The air in an oven cavity is stirred by a wheel on a motor shaft outside the wall.
- Datum: the end face of a 6 mm spacer tube on the shaft, 13 mm from the wall's outer face. The wheel is clamped against it by an M4 nut on the wall's side.
- Shaft 4 mm with one flat, 3.4 mm across it.
- Speed 3,050 rpm.
- The round housing is 114 mm wide at its narrowest. Behind the datum, screw heads begin at 3.6 mm.
- Air enters through the wall near the axis and must leave outwards, all round.
- Cavity air at cooking heat, with grease.
- Keep 2 mm or more from everything that stands still.
- 200,000 a year.

Air that enters at the axis and leaves at the rim calls for a radial wheel. Six straight blades stand on six arms of a flat disc, all from one piece of 0.6 mm galvanised DX51D. A progressive die raises every blade at one station, so they come out alike and the wheel runs true. Open gaps between the arms supply the metal for the blades.

The wheel is 100 mm across, which leaves 7 mm to the housing. The blades are 9 mm high and point to the wall, ending 3.4 mm from it.

Each blade weighs about 0.99 g. At 3,050 rpm it pulls 0.00099 × 0.039 × 319² = 3.9 N. Because it stands up from the arm, it bends the 10 × 0.6 mm section with about 30 MPa, which this steel bears easily.

The hole has a flat with 0.05 mm of play, so the shaft drives the wheel by shape and the nut only clamps.

The model, in OpenSCAD:

```openscad
// Hot impeller. z points to the wall; the datum, the spacer's end face, lies at z = -0.6.

$fn = 96;

SKIN = 0.6;
HOT_D = 100;
BLADES = 6;
SHAFT = 4;
FLAT = 3.4;

eps = 0.01;

d = HOT_D;
blade = 9;

tip = d / 2 - 0.5;
root = 0.28 * d;
arm = 0.05 * d;

// A square flange on a sheet's edge, inside radius t; middle lies on the edge, in the face that looks up.
module flange(middle, width, height, t, corner = 2) {
    r = t;
    steps = $fn / 4;
    profile = concat(
        [[-eps, -t]],
        [for (i = [0:steps]) let (a = -90 + 90 * i / steps)
            [(r + t) * cos(a), r + (r + t) * sin(a)]],
        [[r + t, height], [r, height]],
        [for (i = [0:steps]) let (a = -90 * i / steps)
            [r * cos(a), r + r * sin(a)]],
        [[-eps, 0]]
    );

    translate(middle)
        intersection() {
            rotate([90, 0, 90])
                linear_extrude(width + 2 * eps, center = true)
                    polygon(profile);

            // side view, with the free corners rounded
            rotate([90, 0, 0])
                linear_extrude(2 * (r + t + eps), center = true)
                    hull() {
                        for (side = [-1, 1])
                            translate([side * (width / 2 - corner), height - corner])
                                circle(corner);
                        translate([-width / 2, -t - eps])
                            square([width, t + eps]);
                    }
        }
}

module shaft_section(play) {
    r = (SHAFT + play) / 2;
    x = FLAT - (SHAFT - play) / 2;
    difference() {
        circle(r);
        translate([x, -r])
            square(2 * r);
    }
}

module vane() {
    translate([0, -arm, -SKIN])
        cube([tip, 2 * arm, SKIN]);
    flange([(root + tip) / 2, arm, 0], tip - root, blade, SKIN);
}

difference() {
    union() {
        translate([0, 0, -SKIN])
            cylinder(h = SKIN, r = 0.2 * d, $fn = 192);
        for (i = [0:BLADES - 1])
            rotate(i * 360 / BLADES)
                vane();
    }

    translate([0, 0, -SKIN - eps])
        linear_extrude(SKIN + 2 * eps)
            shaft_section(0.1);
}
```
